The hub ties a brake's friction disc to the motor shaft while the disc stays free to slide.

- Shaft seat: diameter 16, 8.5 long from a shoulder, with a keyway 3 wide whose floor is 7.2 from the axis.
- Disc: square hole 21.1 across with 2.5 corner radii. Its full section lies 5.9 to 8.6 from the shoulder, and it floats 0.1 along the shaft.
- The closed brake is slid on from the end away from the shoulder. Its front plate, bore 29, surrounds the hub.
- Torque: up to 2.5 N·m, either way.
- Play between shaft and disc: at most 1°.
- Dry, and no oil may reach the disc.
- 100,000 a year.

Apart from a short nose, the outline is constant along the axis, so powder pressing gives square, bore and key in one stroke. The sintered steel is blackened and left dry, because oil would spoil the disc's friction.

The square is 21 across with 2.5 corners. Against the 21.1 hole each flat has 0.05, acting 8 mm from the middle: 2 × 0.05/8 rad = 0.7° of play. Its corners reach 13.8 from the axis and clear the 29 bore by 0.7.

A tab 2.9 wide takes the place of a loose key. At 2.5 N·m it sees about 330 N on 4.8 mm², or about 70 MPa. Adhesive in the 16.04 bore takes up the tab's own play.

The hub fills the whole 8.5 mm seat. Its last 0.4 mm is a smaller, bevelled nose that finds the disc's hole when the closed brake slides on.

CAD program (OpenSCAD, mm):

```openscad
// Brake hub.

$fn = 96;

LEAD_IN = 0.4;
GLUE_PLAY = 0.04;
SPLINE_W = 3;
SPLINE_FLOOR = 7.2;
TAB_PLAY = 0.1;
HUB_SEAT_D = 16;
BRAKE_HUB_L = 8.5;
BRAKE_HUB_AF = 21;
BRAKE_HUB_R = 2.5;
eps = 0.01;

// A bore that is bonded on its seat, with a tab that runs in the shaft's long keyway.
module keyed_bore(seat) {
    difference() {
        circle(d = seat + GLUE_PLAY);
        translate([-(SPLINE_W - TAB_PLAY) / 2, SPLINE_FLOOR + TAB_PLAY])
            square([SPLINE_W - TAB_PLAY, SPLINE_W]);
    }
}

// A square block with round corners, its sides drawn in by inset at the top.
module rounded_block(af, r, h, inset = 0) {
    c = af / 2 - r;
    hull()
        for (x = [-c, c], y = [-c, c])
            translate([x, y, 0])
                cylinder(h = h, r1 = r, r2 = r - inset);
}

difference() {
    union() {
        rounded_block(BRAKE_HUB_AF, BRAKE_HUB_R, BRAKE_HUB_L - LEAD_IN);
        translate([0, 0, BRAKE_HUB_L - LEAD_IN])  // its nose finds the disc's hole
            rounded_block(BRAKE_HUB_AF - LEAD_IN, BRAKE_HUB_R - LEAD_IN / 2, LEAD_IN, inset = LEAD_IN);
    }
    translate([0, 0, -eps])
        linear_extrude(BRAKE_HUB_L + 2 * eps)
            keyed_bore(HUB_SEAT_D);
}
```
